- A dark plate behind a toy robot's smoked visor. It turns the lights of a circuit board into two eyes of separate dots, and it carries that board.
- Datum: the middle of the plate; x across, y up.
- Board: 42 × 26 × 1.6 mm, behind the plate, with 2.2 mm holes at (0, 8.5) and (0, −8.5) for 2 × 6 mm tapping screws.
- LEDs: seven per eye, one at x = ±11.5, y = 0 and six round it at 5 mm radius.
- The dots should show from 45 degrees all round, since people look down on the toy.
- Helmet: two sockets on each side, 2.6 mm in bore, at y = ±8. They open at x = ±23.15 and are closed at x = ±27.
- Knocks from play; the board weighs a few grams. 100,000 a year.

Seen from above, a deep hole would hide its LED. I keep the plate to 1.2 mm and set the board 1.3 mm behind it. Each of the 14 holes is 2.6 mm wide with a 90 degree countersink in front, which opens the view to 45 degrees on every side. This needs chip LEDs 0.8 to 1.2 mm high, with a lit face up to 0.8 mm across. The countersink is 0.8 mm deep and leaves 0.4 mm of straight hole, so a lit face 0.8 mm off the board lies 1.3 − 0.8 + 0.4 = 0.9 mm behind the flare. Half its width added makes 1.3 mm, just the hole's radius, so all of it shows. A lower one would be partly hidden, at 0.4 mm by half; one over 1.3 mm would reach into the hole, or touch the plate if it is wider than the hole. Black ABS stops light from leaking between the dots.

The plate is 46 × 28 mm and just fits between the sockets. Four flat pegs reach 3 mm into them. A peg measures 2.2 × 1.2 mm, 2.5 mm across its corners, so it enters the 2.6 mm bore and is held when the helmet closes. No screw is needed there.

The board's screws reach 4.4 mm past the board, far more than the plate's thickness. Their bosses therefore stand out on both sides, 4.9 mm long in all. The forward ends lie between the eyes. All of it comes out of a plain two-part mould.

The part in FreeCAD (millimetres):

```python
"""LED mask. z points to the face board. The LEDs lie close behind flared holes, and show to 45 degrees all round."""

import math
import FreeCAD as App
import Part
from FreeCAD import Vector

SMALL_BOSS = 4.4
SMALL_PILOT = 1.6


def polar(centre, radius, angle):
    return centre[0] + radius * math.cos(math.radians(angle)), centre[1] + radius * math.sin(math.radians(angle))


O = (0, 0)
MASK_Z = 354
MASK_W = 23
MASK_H = 14
MASK_PEGS = (346, 362)
EYE_X, EYE_DOTS = 11.5, [O, *(polar(O, 5, 60 * k + 30) for k in range(6))]
FACE_BOARD_SCREWS, FACE_BOARD_GAP, MASK_T = [(0, 8.5), (0, -8.5)], 1.9, 1.2  # the gap counts from the mask's middle

plate = Part.makeBox(2 * MASK_W, 2 * MASK_H, MASK_T, Vector(-MASK_W, -MASK_H, -MASK_T / 2))
corners = [e for e in plate.Edges if e.BoundBox.ZLength > MASK_T / 2]
plate = plate.makeFillet(3, corners)

pegs = [
    Part.makeBox(4.4, 2.2, MASK_T, Vector(s * (MASK_W + 1) - 2.2, z - MASK_Z - 1.1, -MASK_T / 2))
    for s in (1, -1)
    for z in MASK_PEGS
]
bosses = [Part.makeCylinder(SMALL_BOSS / 2, FACE_BOARD_GAP + 3, Vector(x, y, -3)) for x, y in FACE_BOARD_SCREWS]
mask = plate.multiFuse(pegs + bosses).removeSplitter()

holes = []
flares = []
for s in (1, -1):
    for x, y in EYE_DOTS:
        holes.append(Part.makeCylinder(1.3, MASK_T + 2, Vector(s * EYE_X + x, y, -MASK_T / 2 - 1)))
        flares.append(Part.makeCone(2.1, 0, 2.1, Vector(s * EYE_X + x, y, -MASK_T / 2)))
pilots = [Part.makeCylinder(SMALL_PILOT / 2, 7, Vector(x, y, -4)) for x, y in FACE_BOARD_SCREWS]

result = mask.cut(holes + pilots).cut(flares).removeSplitter()
Part.show(result)
```
